- 100 a year, four to a machine.
- The boss holds one end of a fixed wheel axle on a tracked carrier. The wheel stands entirely to one side of it.
- Datum: the face toward the wheel. A spacer ring, 32 mm outside and 25.1 inside, is clamped against it.
- The axle is 24.98 mm in diameter down to 46 mm behind the face. Its M20 x 2.5 thread lies from 52 to 79 mm and is tightened to 150 N m.
- The boss is carried by a 30 mm square steel arm, centred 60.5 mm behind the face, whose end is coped to a 42 mm round.
- Load: 5,000 N across the axle, 79.5 mm in front of the face.
- It works under muddy water.

The wheel's load tries to tip the axle out of the boss, so a close bore must resist it and the thread should only clamp. I give the 25 mm bore a depth of 48 mm, followed by M20 to 84 mm. The axle's shoulder never bottoms, and about 27 mm of thread engages.

The outside is 42 mm, to fit the arm's cope, which leaves 8.5 mm of wall round the bore. At the arm's near face the moment is 5,000 x 125 mm = 625 N m; over 6,360 mm³ that is 98 MPa, modest for S355.

The length is 105 mm. The drilling stops at 92, so the far end stays closed and no water reaches the thread from behind. The piece is turned from bar and welded to its arm; then it is reamed and tapped, because welding would pull a finished bore out of true. A short cone leads the axle's end into the thread.

CAD program (FreeCAD, mm):

```python
"""Axle boss."""

import FreeCAD as App
import Part
from FreeCAD import Vector

BEARING_BORE = 25
AXLE_THREAD = 20
BOSS_L, BOSS_SEAT, BOSS_TAPPED, BOSS_DRILLED = 105, 48, 84, 92
ROD_PITCH = 2.5
PIPE_D = 42
DOWN = Vector(0, 0, -1)

boss = Part.makeCylinder(PIPE_D / 2, BOSS_L, Vector(0, 0, 0), DOWN)
boss = boss.makeChamfer(3, [e for e in boss.Edges if abs(e.CenterOfMass.z + BOSS_L) < 0.01])
boss = boss.cut(Part.makeCylinder(BEARING_BORE / 2, BOSS_SEAT, Vector(0, 0, 0), DOWN))
boss = boss.makeChamfer(0.5, [e for e in boss.Edges if abs(e.CenterOfMass.z) < 0.01])
boss = boss.cut(Part.makeCone(BEARING_BORE / 2, AXLE_THREAD / 2, 1.5, Vector(0, 0, -BOSS_SEAT), DOWN))  # leads into the thread
boss = boss.cut(Part.makeCylinder(AXLE_THREAD / 2, BOSS_TAPPED, Vector(0, 0, 0), DOWN))  # M20
boss = boss.cut(Part.makeCylinder((AXLE_THREAD - ROD_PITCH) / 2, BOSS_DRILLED, Vector(0, 0, 0), DOWN))

result = boss.removeSplitter()
Part.show(result)
```
